A glove's thumb piece ends in a loop-faced tongue, 22 mm wide, that the wearer tucks under a flap on the palm. Something on the flap's underside has to catch and hold it, and let go when peeled.

Coordinates in mm on the opened flap, x toward the fingers, y toward the flap's end. The flat area starts at y = 81, where the cloth leaves its bend round the hand. Another fastening tape fills everything below x = 32. The flap's free edge runs from (68, 83) to (38, 137). The tongue may pull along the cloth with up to 18 N, the thumb actuator's full force. It is opened and closed daily, next to skin. We need 20,000 a year.

Since the tongue already has a loop face, hook tape is the direct answer: it needs no aim and peels open with one hand. The patch is 2 mm thick and cut on a steel-rule die.

The space is a wedge, so the patch is one too: 24 mm wide at y = 82, 11 mm wide at y = 116. It starts at x = 34, 2 mm from the other tape. The slanted side stays about 4 mm or more inside the flap's edge, so that no hooks reach past it to the skin. All corners have a 2 mm radius, which gives the sewing thread an easy turn and leaves no point to lift.

The area is about 5.9 cm². Centred on it, the 22 mm tongue covers about 5.6 cm², which then carries 18 / 5.6 = 3.2 N/cm² in shear. The hold with a badly placed tongue is to be tested.

CAD program (CadQuery, mm):

```python
"""Hook patch. It holds the thumb wing's tongue under the flap.

The face at z = 2 is sewn to the flap's underside; the hooks are on the face at z = 0.
"""

import cadquery as cq

PATCH = [(34, 82), (58, 82), (45, 116), (34, 116)]
PATCH_R = 2
PATCH_T = 2

result = (
    cq.Workplane("XY")
    .polyline(PATCH)
    .close()
    .extrude(PATCH_T)
    .edges("|Z")
    .fillet(PATCH_R)
)
```
